Two lead batteries stand side by side against the front wall of a sprayer's control box, and must stay there when the machine drops off a kerb.
- Each battery is 181 wide, 77 deep and 167 high, and weighs 6 kg. Its terminals are sunk in wells in its top, which begin 23.5 mm behind its front. Foam between them, in front of them and over them is 3.5 mm thick when squeezed, so the pack is 365.5 wide and its padded front stands 80.5 from the wall.
- Hold the pack against the wall and down on the floor, under shocks of 3 g.
- It is fixed to the wall with M6 bolts, which are turned from outside the box.
- Stay within 90 mm of the wall; switch leads pass in front.
- From 199 mm right of the pack's middle, a circuit board leaves only 9.7 mm free over the wall.
- Dry, inside the box; 300 a year.

Twelve kilograms at 3 g push with 353 N. A flat strip 30 mm high across the 366 mm front would have to carry 353 x 0.366 / 8 = 16 N m, and in 1.52 mm sheet it would yield many times over.

So the strip gets a lip that reaches 20 mm back, 16.5 mm of it over the battery tops. It ends 7 mm short of the terminals' wells. The lip holds the pack down and also works as a beam: front and lip together see about 80 MPa.

One blank of 1.52 mm S235 is laser-cut and folded into a hat, feet first, then lip, then legs. The legs stand 0.2 mm clear of the pack on each side. The lip stops 8 mm short of them, which leaves room to fold them.

Each foot is 25 mm long with an 8.7 mm hole for a pressed-in M6 nut, so the bolts need no spanner inside. Foot and nut stand 5.5 mm high and fit under the circuit board. The bolts are M6 x 10: through the 2.3 mm wall they end 7.7 mm inside it, 2 mm below the board. A 12 mm bolt would reach the board.

The part in CadQuery (millimetres):

```python
"""Battery clamp. A hat round both batteries, with a lip over their tops; its feet lie at y = 0, and its bolts at z = 0, 145.5 above the box's floor."""

import cadquery as cq

SIDES = (-1, 1)  # left, right
T_THIN = 1.52
BEND = 1.6  # inner radius
CLINCH = 8.7  # hole for an M6 self-clinching nut
BATTERY = (181, 77, 167)
PAD_SQUEEZED = 3.5
CLAMP_DOWN, CLAMP_WIDE, CLAMP_FOOT, CLAMP_LIP = 25, 30, 25, 20
CLAMP_DEEP = BATTERY[1] + PAD_SQUEEZED
CLAMP_HALF = BATTERY[0] + PAD_SQUEEZED / 2 + 0.2
CLAMP_BOLT = CLAMP_HALF + 14

reach, deep = CLAMP_HALF + CLAMP_FOOT, CLAMP_DEEP
outer = BEND + T_THIN

# Right half of the hat, mirrored to the left
hat = (
    cq.Workplane("XY")
    .moveTo(0, -deep)
    .lineTo(CLAMP_HALF - BEND, -deep)
    .tangentArcPoint((CLAMP_HALF, BEND - deep), relative=False)
    .lineTo(CLAMP_HALF, -outer)
    .tangentArcPoint((CLAMP_HALF + outer, 0), relative=False)
    .lineTo(reach, 0)
    .lineTo(reach, -T_THIN)
    .lineTo(CLAMP_HALF + outer, -T_THIN)
    .tangentArcPoint((CLAMP_HALF + T_THIN, -outer), relative=False)
    .lineTo(CLAMP_HALF + T_THIN, BEND - deep)
    .tangentArcPoint((CLAMP_HALF - BEND, -deep - T_THIN), relative=False)
    .lineTo(0, -deep - T_THIN)
    .close()
    .extrude(CLAMP_WIDE / 2, both=True)
    .mirror("YZ", union=True)
)

# Lip over the battery tops
lip = (
    cq.Workplane("YZ")
    .moveTo(-deep, 0)
    .lineTo(-deep, CLAMP_DOWN - BEND)
    .tangentArcPoint((BEND - deep, CLAMP_DOWN), relative=False)
    .lineTo(CLAMP_LIP - deep, CLAMP_DOWN)
    .lineTo(CLAMP_LIP - deep, CLAMP_DOWN + T_THIN)
    .lineTo(BEND - deep, CLAMP_DOWN + T_THIN)
    .tangentArcPoint((-deep - T_THIN, CLAMP_DOWN - BEND), relative=False)
    .lineTo(-deep - T_THIN, 0)
    .close()
    .extrude(CLAMP_HALF - 8, both=True)
)

# Nut holes through the feet
bolts = (
    cq.Workplane("XZ")
    .pushPoints([(s * CLAMP_BOLT, 0) for s in SIDES])
    .circle(CLINCH / 2)
    .extrude(5)
)

result = hat.union(lip).cut(bolts)
```
